A small speaker in a toy's head must stay in its seat through drops of 850 mm, and the four wires beside it must not tug at their solder joints when the head turns. Take the speaker's axis as datum. Two 5.2 mm posts stand at x = ±23.8, drilled for 2.6 mm screws with 4.9 mm heads. They end 2.0 mm behind the magnet, which is 15 mm across.

A foam pad, 12 mm across and 3 mm thick, goes between magnet and clamp. The wires are 1.1 mm thick and come up from the neck. A cable tie 2.5 mm wide should grip them 18 mm below the speaker's axis. The speaker weighs 7 g, and 100,000 clamps are needed a year.

The foam sets the force: in a 2.0 mm gap the 3 mm pad is squeezed by about 1 mm, which takes up the small errors of the speaker. The clamp only has to stay straight, so it is a flat bar in ABS, injection moulded.

The bar is 8 mm wide and 1.8 mm thick. Two ribs, 2 mm high and 1.2 mm thick, stiffen it along the middle. They end about 2 mm short of the screw heads. In the centre it widens to a 13 mm disc, which backs the whole pad. The screw holes are 3 mm.

A tongue 5 mm wide hangs down for the cable tie, which saves a separate wire clip. Its end is 8 mm wide and starts just below the tie, so a tug from the neck cannot pull the tie off. All the ribs are on one side and the pad's side is flat, which keeps the mould simple.

CAD program (OpenSCAD, mm):

```openscad
// Speaker clamp.
// A ribbed bar across the speaker's magnet, with a headed tongue for the cable tie.

$fn = 96;

RIB = 1.2;
CLEAR_D = 3;
MAGNET_D = 15;
CLAMP_T = 1.8;
TONGUE_WIDTH = 5;
TIE_DROP = 18;
TIE_WIDTH = 2.5;

span = 2 * 23.8;  // between the clamp screws
rib_height = 2;
rib_taper = 2;  // degrees

// A slot along x, by its overall length and width.
module slot(length, width) {
    hull()
        for (s = [-1, 1])
            translate([s * (length - width) / 2, 0])
                circle(d = width);
}

module plate() {
    linear_extrude(CLAMP_T)
        difference() {
            union() {
                slot(span + 8, 8);
                circle(MAGNET_D / 2 - 1);
                translate([-TONGUE_WIDTH / 2, -TIE_DROP - TIE_WIDTH])
                    square([TONGUE_WIDTH, TIE_DROP + TIE_WIDTH]);
                translate([0, -TIE_DROP - TIE_WIDTH])
                    slot(TONGUE_WIDTH + 3, 2.2);
            }
            for (s = [-1, 1])
                translate([s * span / 2, 0])
                    circle(d = CLEAR_D);
        }
}

module rib(length) {
    hull()
        for (s = [-1, 1])
            translate([s * (length - RIB) / 2, 0, 0])
                cylinder(h = rib_height, r1 = RIB / 2, r2 = RIB / 2 - rib_height * tan(rib_taper));
}

module speaker_clamp() {
    union() {
        plate();
        for (y = [-2.5, 2.5])
            translate([0, y, CLAMP_T])
                rib(span - 9);
    }
}

speaker_clamp();
```
